The rear end of a small air cylinder needs a removable closure that also ends the piston's return stroke. Positions run forward from the housing's rear face.

- The housing has an 11 mm counterbore to 3.6 mm, then a 10 mm bore. A circlip's front face stands at 2.6 mm.
- The piston's 5 mm end must stop at 6.6 mm, first touching a glued rubber disc, 3 mm across and 1 mm thick, that stands 0.2 mm proud.
- An air inlet opens into the bore from 6.65 mm on and must stay free.
- Seal with an 8 x 1 mm O-ring.
- Proof pressure is 9 bar, which is 71 N on the bore's area.
- Make 3,000 a year.

Everything here is round, so the cap is turned in one piece from 6061 and anodised. A 1 mm flange fills the space between shoulder and circlip. At 71 N its root sees 71 / (π x 9.92 x 1) = 2.3 MPa in shear, so it needs no more thickness.

The spigot is 9.92 mm across, and the whole cap is 4 mm long, so its front face stands at 6.6 mm: the piston's stop, just short of the inlet. The O-ring's groove has an 8.5 mm floor and is 1.3 mm wide. In the 10 mm bore that squeezes the 1 mm cord by a quarter.

The disc sits in a pocket 3.6 mm across and 0.8 mm deep. The pocket holds 8.1 mm³ and the disc 7.1 mm³, so the rubber has room when pressed flush and the piston then lands on metal.

The part in CadQuery (millimetres):

```python
"""Cap. z runs forward from its own rear face, which stands 2.6 mm forward of the housing's rear face."""

import cadquery as cq

SLIDE = 0.08  # play of pistons and plugs, off the shaft, before anodising
LEAD = 0.3  # lead-in chamfer
BORE = 10
RECESS = 11
GLAND_W = 1.3
GLAND_DEPTH = 0.75
CAP_L, CAP_FLANGE = 4, 1
BUMPER_SEAT, BUMPER_SUNK = 3.6, 0.8  # holds all of the bumper when it is pressed flush
GLAND_D = BORE - 2 * GLAND_DEPTH
CAP_GLAND = (CAP_L + CAP_FLANGE - GLAND_W) / 2


def gland(at, d, floor, width=GLAND_W):
    """The four corners of a groove in a diameter d."""
    return [(d / 2, at), (floor / 2, at), (floor / 2, at + width), (d / 2, at + width)]


def cap_outline():
    flange, spigot = RECESS - SLIDE, BORE - SLIDE
    return [(0, 0), (flange / 2, 0), (flange / 2, CAP_FLANGE), (spigot / 2, CAP_FLANGE), *gland(CAP_GLAND, spigot, GLAND_D), (spigot / 2, CAP_L - LEAD), (spigot / 2 - LEAD, CAP_L),
            (BUMPER_SEAT / 2, CAP_L), (BUMPER_SEAT / 2, CAP_L - BUMPER_SUNK), (0, CAP_L - BUMPER_SUNK)]


cap = cq.Workplane("XZ").polyline(cap_outline()).close().revolve(360, (0, 0), (0, 1))

result = cap
```
